- Carries 16 litres of spray liquid between a drone's four legs.
- Datum: midway between the legs, 182 mm above ground; nose at -y.
- Hangs from four bracket feet, 47 x 28 mm, at x = ±166.3, y = ±66, z = 26.4, facing outward and 25° up. Each has two M4 screws, 36 mm apart along y.
- Two batteries, together 146 x 212 x 66 mm, slide in from the rear onto a 160 mm wide tray at z = 67.5. M4 at (±60, -100) and (0, 160).
- Pump underneath, near y = 89: four M4, 64 x 50 mm.
- Filler cap: 107 mm neck, 6 mm pitch, y = -243, rim at z = 122.
- Outlet: 32 mm neck, 4 mm pitch, y = -98, rim at z = -102.
- Legs' inner faces: x = ±193 at z = 0.
- M4 points for accessories front, rear and top.
- Up to 65 N per bracket screw; chemicals, sun.
- 2,000 a year.

A closed vessel with many recesses, at 2,000 a year, suits rotational moulding. Its tool costs less than a blow mould, and both necks with their threads come in the same piece. HDPE resists spray chemicals, but plain HDPE turns brittle in the sun, so the powder is a UV-stabilised rotational-moulding grade, with the stabiliser compounded in before grinding so that it reaches the whole wall. The wall is 3 mm, and main edges are rounded at 12 mm so that the powder builds up evenly.

The top is sunk into a well 168 mm wide and open to the rear, for the tray and batteries. Grooves in the flanks seat the bracket feet. Behind the outlet the floor rises 6° towards the tail, so the last liquid runs forward to it.

Screws must not pierce the wall. The mould forms 32 blind pockets, 7 mm across and 10 mm deep, each with plastic all round. Brass inserts 8 mm long are set into them with heat, and the spare depth takes the melt. Their hold at 65 N needs a pull test. The volume, about 16.7 litres by estimate, is to be measured.

The model, in build123d:

```python
"""Tank, of UV-stabilised HDPE. One moulding; the filler and the outlet are the only openings in its wall."""

import functools
import math
from build123d import *

DRAFT = 1
SKID_X = 281
CUSHION_D = 36
SKID_Z = CUSHION_D / 2
LEG_Y = 66
SPLAY = 25
BRACKET_UP = 221
BRACKET_BACK = 23.5
BRACKET_SCREW_Y = 18
TANK_Z, TANK_WALL, TANK_EDGE, RECESS_EDGE = 182, 3, 12, 6
TANK_TOP, TANK_FLOOR, WELL_Z, NOSE_TOP = 104, -86, 66, 86
TANK_SIDES = [((184, 0), 0, SPLAY), ((184, 122), 45, 20), ((0, 196), 90, 9)]
TANK_UNDER_LEAN = 4
SHOULDER, SHOULDER_BLEND = ((184, -134, 0), -64, 10), 45
FILLER_Y, NOSE_R, NOSE_FLARE, NOSE_LEAN, NOSE_SLOPE = -243, 74, 6, 3, 7
KEEL, TAIL = ((0, -50, TANK_FLOOR), 90, -84), ((0, 195, -26), 90, -47)
BILGES = [((183, 0, -20), 0, -58), ((184, 122, -20), 45, -47), ((183, -134, -20), -43, -45)]
CHIN = [(-330, 57), (-233, 1), (-134, -92)]  # a hollow arc, seen from the side
WELL_HALF = [(84, -112), (84, 118), (230, 118), (230, 260)]
GROOVE = [(-110, -26), (16, -26), (16, 26), (-110, 26)]  # down the side, and along it
EDGE_NOTCH, EDGE_NOTCH_Z = [(150, -22), (210, -22), (210, 22), (150, 22)], -5  # under each bracket
CORNER_PANEL = [(-4, 14), (30, 14), (30, 44), (-22, 44)]
BACK_PANEL, BACK_PANEL_DEPTH = [(82, 2), (80, 34), (58, 54)], 1.5
TAIL_NOTCH = [(-15, -72), (15, -72), (15, -34), (-15, -34)]
PANEL_DEPTH, TAIL_NOTCH_DEPTH, TRAY_PAD = 3, 12, 1.5
INSERT_D = 7
POCKET_DEPTH, POCKET_LEAD_IN = 10, 1  # room under the insert for the melt that it pushes ahead
NECK_D = 107
NECK_BORE = 94
NECK_H = 36
NECK_COLLAR_D, NECK_COLLAR_H, NECK_BLEND = 114, 14, 5
NECK_PITCH, NECK_RIDGE, NECK_TURNS = 6, 2, 1.25  # a coarse container thread
NECK_THREAD = (NECK_PITCH, NECK_RIDGE, NECK_TURNS)
THREAD_TIP = 0.2
THREAD_PHASE = 45
OUTLET_Y, OUTLET_D, OUTLET_BORE, OUTLET_H = -98, 32, 21, 16
OUTLET_PITCH, OUTLET_RIDGE, OUTLET_TURNS = 4, 1.5, 1.25
OUTLET_THREAD = (OUTLET_PITCH, OUTLET_RIDGE, OUTLET_TURNS)
TRAY_SCREWS = [(-60, -100), (60, -100), (0, 160)]
PUMP_Y = 140
PUMP_FEET = [(x, y) for x in (-32, 32) for y in (-25, 25)]


def tan(degrees):
    return math.tan(math.radians(degrees))


def polar(radius, degrees):
    return (radius * math.cos(math.radians(degrees)), radius * math.sin(math.radians(degrees)))


def both_sides(half):
    """A whole outline from its +x half, which runs from nose to tail."""
    return half + [(-x, y) for x, y in reversed(half) if x]


def inset(points, by):
    """An anticlockwise polygon with each side moved inward."""
    corners, moved = [Vector(p) for p in points], []
    for k, corner in enumerate(corners):
        a, b = (corner - corners[k - 1]).normalized(), (corners[(k + 1) % len(corners)] - corner).normalized()
        shift = Vector(-a.Y - b.Y, a.X + b.X) * (by / (1 + a.dot(b)))
        moved.append((corner.X + shift.X, corner.Y + shift.Y))
    return moved


def outline(points, corner=0, plane=Plane.XY):
    """A polygon with rounded corners."""
    if sum(a[0] * b[1] - a[1] * b[0] for a, b in zip(points, points[1:] + points[:1])) < 0:
        points = points[::-1]
    with BuildSketch(plane) as sketch:
        Polygon(*points, align=None)
        if corner:
            fillet(sketch.vertices(), corner)
    return sketch.sketch


def turned(profile, axis=Axis.Z):
    """A solid of revolution from (radius, height) points."""
    points = profile if axis == Axis.Z else [(along, radius) for radius, along in profile]
    with BuildPart() as solid:
        revolve(outline(points, plane=Plane.XZ), axis)
    return solid.part


def peg(diameter, start, end, draft=DRAFT):
    """A drafted round boss or core along z, which narrows from start to end."""
    return turned([(0, start), (diameter / 2, start), (diameter / 2 - abs(end - start) * tan(draft), end), (0, end)])


def facet(point, facing, rise):
    """A plane that looks outward toward a bearing and an elevation; its x is level."""
    x, y = polar(math.cos(math.radians(rise)), facing)
    return Plane(point, x_dir=(*polar(1, facing + 90), 0), z_dir=(x, y, math.sin(math.radians(rise))))


def facet_pair(point, facing, rise):
    other = [facet((-point[0], *point[1:]), 180 - facing, rise)] if point[0] else []
    return [facet(point, facing, rise), *other]


def creases(solid):
    """The edges at which two faces meet at an angle."""
    faces = {}
    for face in solid.faces():
        for edge in face.edges():
            faces.setdefault(edge, []).append(face)
    return [e for e, f in faces.items() if len(f) == 2 and f[0].normal_at(e @ 0.5).dot(f[1].normal_at(e @ 0.5)) < 0.999]


UP = (Align.CENTER, Align.CENTER, Align.MIN)
SIDES = [Rot(0, 0, 0), Rot(0, 0, 180)]
LEGS = [side * Pos(SKID_X, y, SKID_Z) * Rot(0, -SPLAY, 0) for side in SIDES for y in (-LEG_Y, LEG_Y)]
TANK = Pos(0, 0, TANK_Z)
PUMP = facet(*KEEL).location * Pos(0, PUMP_Y, 0)
GROOVES = [TANK.inverse() * leg * Pos(-BRACKET_BACK, 0, BRACKET_UP) * Rot(0, 90, 0) for leg in LEGS]
EDGE_NOTCHES = [side * Pos(0, y, EDGE_NOTCH_Z) * Rot(180, 0, 0) for side in SIDES for y in (-LEG_Y, LEG_Y)]
CHIN_ARC = Edge.make_three_point_arc(*[(0, y, z) for y, z in CHIN])


def on_chin(x, share):
    """A seat on the chin, that share of the way down it."""
    along = CHIN_ARC % share
    return Plane(CHIN_ARC @ share + Vector(x, 0, 0), x_dir=(1, 0, 0), z_dir=(0, along.Z, -along.Y)).location


def tank_side(point, facing, lean):
    """The planes of a side and its mirror image; the rounded edge between the leans lies on the waist."""
    core = Vector(point) - Vector(polar(TANK_EDGE, facing))
    return [plane.offset(TANK_EDGE) for plane in facet_pair(tuple(core), facing, lean)]


BACK = tank_side(*TANK_SIDES[-1])[0].offset(-BACK_PANEL_DEPTH).location


def hollow(plan, corner, depth, lean, wall, ramp=0, even=False):
    """A recess with leaning sides and a rounded floor at z = 0, grown by a wall.
    ramp: the lean of its -x side; even: its corners keep one radius all the way up."""
    def spread(z, angle):
        return z * tan(angle) + wall / math.cos(math.radians(angle))

    def rim(z):
        extra = spread(z, ramp or lean) - spread(z, lean)
        corners = [(x - extra * (x == min(plan)[0]), y) for x, y in plan]
        if even:
            edge = outline(inset(plan, -z * tan(lean)), corner, Plane.XY.offset(z)).wire()
            return Face(edge.offset_2d(spread(0, lean)) if wall else edge)
        return outline(inset(corners, -spread(z, lean)), corner + spread(z, lean), Plane.XY.offset(z)).face()

    with BuildPart() as recess:
        loft([rim(-wall), rim(depth)], ruled=True)
        fillet(recess.edges().group_by(Axis.Z)[0], 3 + wall)
    return recess.part


@functools.cache
def tank_core():
    """The tank within its rounded edges: the filler's nose sweeps out into the two front shoulders."""
    floor, height = TANK_FLOOR + TANK_EDGE, TANK_TOP - TANK_FLOOR - 2 * TANK_EDGE
    r = NOSE_R - TANK_EDGE - floor * tan(NOSE_LEAN)
    x, y = polar(r, -NOSE_FLARE)
    flank = x - (FILLER_Y + y) * tan(NOSE_FLARE)
    sides = [p for point, facing, lean in TANK_SIDES for rise in (lean, -TANK_UNDER_LEAN) for p in tank_side(point, facing, rise)]
    under = [p for each in (KEEL, TAIL, *BILGES) for p in facet_pair(*each)]
    with BuildPart() as core:
        with Locations((0, 0, floor)):
            Box(500, 500, height, align=UP)
        for plane in facet_pair(*SHOULDER):
            split(bisect_by=plane.offset(-TANK_EDGE), keep=Keep.BOTTOM)
        with BuildSketch(Plane.XY.offset(floor)):
            with BuildLine():
                tip = ThreePointArc((-x, FILLER_Y + y), (0, FILLER_Y - r), (x, FILLER_Y + y))
                Polyline(tip @ 1, (flank, 0), (-flank, 0), tip @ 0)
            make_face()
        extrude(amount=height, taper=NOSE_LEAN)
        fillet([e for e in creases(core.part) if abs((e % 0).Z) > 0.9 and abs(e.center().X) < flank], SHOULDER_BLEND + TANK_EDGE)
        for plane in [*sides, *under, facet((0, FILLER_Y, NOSE_TOP), -90, 90 - NOSE_SLOPE)]:
            split(bisect_by=plane.offset(-TANK_EDGE), keep=Keep.BOTTOM)
        with Locations(CHIN_ARC.arc_center):
            Cylinder(CHIN_ARC.radius + TANK_EDGE, 500, rotation=(0, 90, 0), mode=Mode.SUBTRACT)
    return core.part


@functools.cache
def tank_form(wall=0):
    """The tank's outside, or with a wall the room inside it."""
    with BuildPart() as form:
        add(tank_core())
        offset(amount=TANK_EDGE - wall, kind=Kind.ARC)
        with Locations((0, 0, WELL_Z)):  # battery well, open to the rear
            add(hollow(both_sides(WELL_HALF), 14, 60, 18, wall, even=True), mode=Mode.SUBTRACT)
        with Locations(*EDGE_NOTCHES):
            add(hollow(EDGE_NOTCH, 8, 60, 20, wall), mode=Mode.SUBTRACT)
        with Locations(facet(*TAIL).offset(-TAIL_NOTCH_DEPTH).location):
            add(hollow(TAIL_NOTCH, 6, 20, 25, wall), mode=Mode.SUBTRACT)
        fillet(creases(form.part), RECESS_EDGE - wall)
        with Locations(*GROOVES):  # the feet of the legs' brackets lie in these
            add(hollow(GROOVE, 8, 12, 40, wall), mode=Mode.SUBTRACT)
        for hand, side in zip((1, -1), tank_side(*TANK_SIDES[1])):
            with Locations(side.location * Pos(hand * 58, 0, -PANEL_DEPTH)):
                add(hollow([(hand * x, y) for x, y in CORNER_PANEL][::hand], 7, 8, 65, wall), mode=Mode.SUBTRACT)
        with Locations(BACK):
            add(hollow(both_sides(BACK_PANEL), 7, 8, 60, wall), mode=Mode.SUBTRACT)
    return form.part


BRACKET_INSERTS = [groove * Pos(0, y, 0) for groove in GROOVES for y in (-BRACKET_SCREW_Y, BRACKET_SCREW_Y)]
TRAY_INSERTS = [Pos(x, y, WELL_Z + TRAY_PAD) for x, y in TRAY_SCREWS]
PUMP_INSERTS = [PUMP * Pos(x, y, 0) for x, y in PUMP_FEET]
SPARE_INSERTS = [  # for camera, radar and spreader
    *[on_chin(x, share) for x in (-38, 38) for share in (0.75, 0.86)], on_chin(0, 0.45),
    *[facet(*TAIL).location * Pos(x, up) for x in (-38, 38) for up in (-14, -38)],
    *[BACK * Pos(x, up) for x in (-38, 38) for up in (8, 48)],
    *[Pos(x, y, TANK_TOP) for x in (-115, 115) for y in (-LEG_Y, LEG_Y)],
]
INSERTS = [*BRACKET_INSERTS, *TRAY_INSERTS, *PUMP_INSERTS, *SPARE_INSERTS]
FILLER = Pos(0, FILLER_Y, NOSE_TOP)
OUTLET = Pos(0, OUTLET_Y, TANK_FLOOR) * Rot(0, 180, 0)


def helix(root, crest, tip, start, pitch, turns=1):
    """A right-hand 60 degree thread or groove, from a wall of radius root to a tip of that width."""
    sunk = root + math.copysign(0.3, root - crest)
    foot = tip / 2 + abs(crest - sunk) * tan(30)
    section = outline([(sunk, start - foot), (crest, start - tip / 2), (crest, start + tip / 2), (sunk, start + foot)], plane=Plane.XZ)
    with BuildPart() as coil:
        sweep(section, Edge.make_helix(pitch, pitch * turns, root, (0, 0, start)), is_frenet=True)
    return Rot(0, 0, THREAD_PHASE) * coil.part


def thread_start(pitch, turns):
    """How far under a neck's rim its thread begins."""
    return pitch * (turns + 1.25)


def insert_pocket(wall):
    """A blind pocket with its lead-in, or with a wall the boss that the melt builds round it; z = 0 is the tank's skin."""
    mouth = POCKET_LEAD_IN + wall
    with BuildPart() as pocket:
        add(peg(INSERT_D + 2 * wall, 0, -POCKET_DEPTH - wall, 0))
        fillet(pocket.edges().sort_by(Axis.Z)[0], 1 + wall)
        add(peg(INSERT_D + 2 * (wall + mouth + 1), 1, -mouth, 45))
    return pocket.part


@functools.cache
def tank_skin(wall=0):
    """The form with both necks, still shut, and the pockets for the inserts."""
    with BuildPart() as skin:
        add(tank_form(wall))
        with Locations(FILLER):  # collar under the cap
            r, top = NECK_COLLAR_D / 2 - wall, NECK_COLLAR_H - 0.4 * wall
            add(turned([(0, -TANK_EDGE), (r, -TANK_EDGE), (r, top), (r - 4, top + 4), (0, top + 4)]))
        fillet(skin.edges(Select.NEW).sort_by(SortBy.LENGTH)[-1], NECK_BLEND + wall)
        for place, d, height, (pitch, depth, turns) in ((FILLER, NECK_D, NECK_H, NECK_THREAD), (OUTLET, OUTLET_D, OUTLET_H, OUTLET_THREAD)):
            with Locations(place):
                add(peg(d - 2 * wall, -2 * TANK_WALL, height - wall, 0))
                if not wall:
                    add(helix(d / 2, d / 2 + depth, THREAD_TIP * pitch, height - thread_start(pitch, turns), pitch, turns))
        with Locations(*TRAY_INSERTS):  # pads lift the tray over its straps
            add(peg(30 - wall, -2 * TRAY_PAD - wall, -wall, 40))
        with Locations(*INSERTS):
            add(insert_pocket(wall), mode=Mode.SUBTRACT)
    return skin.part


with BuildPart() as tank:
    add(tank_skin())
    add(tank_skin(TANK_WALL), mode=Mode.SUBTRACT)
    for place, height, d in ((FILLER, NECK_H, NECK_BORE), (OUTLET, OUTLET_H, OUTLET_BORE)):
        with Locations(place * Pos(0, 0, height)):
            Cylinder(d / 2, 4 * TANK_WALL, mode=Mode.SUBTRACT)

result = tank.part
```
